A small refrigeration compressor, 6.5 kg with its accumulator, stands on rubber feet in a door-mounted cooler. It needs three firm M6 threads standing upright under it.

Its feet lie on a circle of 116 mm. From the compressor's axis they are at (0, 58), (−50.2, −29) and (50.2, −29), with y pointing toward the cabinet. Below is the cooler's floor: coated sheet only 1.2 mm thick, which rain can reach. It should get no more holes under the compressor. Drain slots in that floor begin at y = −40 and must stay open. The machine turns at up to 4000 rpm, with a peak torque of 2.2 N·m, and the door it rides on gets slammed. One per cooler, 500 a year.

M6 clinch studs give upright threads with flush heads, but 1.2 mm of floor is too thin to hold them. So I press them into a separate plate of 2 mm galvanised sheet and spot weld that to the floor. The floor then covers the studs' heads and needs no holes.

The outline is the triangle of the three feet, widened by 11 mm all round with rounded corners. That leaves metal round each 6 mm stud hole. Along the lower side it brings the edge to y = −29 − 11 = −40, exactly where the drain slots begin; any wider, and it would cover them.

The plate also doubles the floor over the whole area between the feet, so torque and door slams spread into the thin sheet instead of pulling at three points.

It is a flat laser-cut piece without bends. The threads are masked when the welded case is coated.

The part in FreeCAD (millimetres):

```python
"""Compressor plate. Thick enough to clinch the compressor's studs; it is spot welded on the base"""

import math
import FreeCAD as App
import Part
from FreeCAD import Vector

STUD_HOLE = 6
PUMP_FEET = 116
PUMP_PLATE_T, PUMP_PLATE_R = 2, 11
ANGLES = (90, 210, 330)


def polar(r, degrees):
    a = math.radians(degrees)
    return Vector(r * math.cos(a), r * math.sin(a), 0)


FEET = [polar(PUMP_FEET / 2, a) for a in ANGLES]

# a round corner about each foot, joined by straight sides
corners = [
    Part.Arc(*[foot + polar(PUMP_PLATE_R, a + turn) for turn in (-60, 0, 60)]).toShape()
    for foot, a in zip(FEET, ANGLES)
]
edges = []
for i, corner in enumerate(corners):
    following = corners[(i + 1) % len(corners)]
    edges.append(corner)
    edges.append(Part.makeLine(corner.Vertexes[-1].Point, following.Vertexes[0].Point))

plate = Part.Face(Part.Wire(edges)).extrude(Vector(0, 0, PUMP_PLATE_T))
for foot in FEET:
    plate = plate.cut(Part.makeCylinder(STUD_HOLE / 2, PUMP_PLATE_T + 2, foot - Vector(0, 0, 1)))

result = plate
Part.show(result)
```
